Four of these plates stiffen a welded robot stand against tipping sideways: they stand in two pairs, one on each side of a 12 mm upright web that is at least 324 mm long, between two horizontal plates 164 mm apart. Measured from the web's face, both horizontal plates end at 104 mm, and an M16 bolt comes down through the top plate at 82 mm, its axis 20 mm to the side of the rib's middle plane. An emergency stop brings 0.8 kN m sideways at the top and 0.9 kN m at the bottom, with 6.4 kN of pull in the nearest bolt, and the need is 1200 a year.

Bent sideways, the web alone would see 800 000 / (324 × 12² / 6) = 103 MPa at its top weld on every hard stop, which is poor for a weld over years of cycles. Ribs on both faces turn it into a cross.

Each rib is a plain rectangle, 94 mm deep and 164 mm high, in 12 mm S235, laser cut and fillet welded to the web and both plates. It ends 10 mm inside the plates' edges, which leaves room for the weld to go round.

A pair with the web between is 200 mm across. Two pairs bring the stress at the bottom to 900 000 / (2 × 12 × 200² / 6) = 6 MPa.

At 12 mm thick, the rib's face is 14 mm from the bolt's axis. It supports the top plate close to the thread and still clears an M16 bolt's end by 6 mm before welding. The fillet under the top plate stands in that gap, so on the bolt's side its leg must be no more than 5 mm, which leaves 1 mm.

CAD program (CadQuery, mm):

```python
"""Riser rib. y runs from the web's middle plane, 6 mm behind its face, and z from the top of the lower plate."""

import cadquery as cq

FOOT_W = 220
RISER_T = 18
RISER_H = 200
RISER_RIB_T = 12

result = (
    cq.Workplane("XY", origin=(0, RISER_RIB_T / 2, 0))
    .box(
        RISER_RIB_T,
        FOOT_W / 2 - 10 - RISER_RIB_T / 2,
        RISER_H - 2 * RISER_T,
        centered=(True, False, False),
    )
)
```
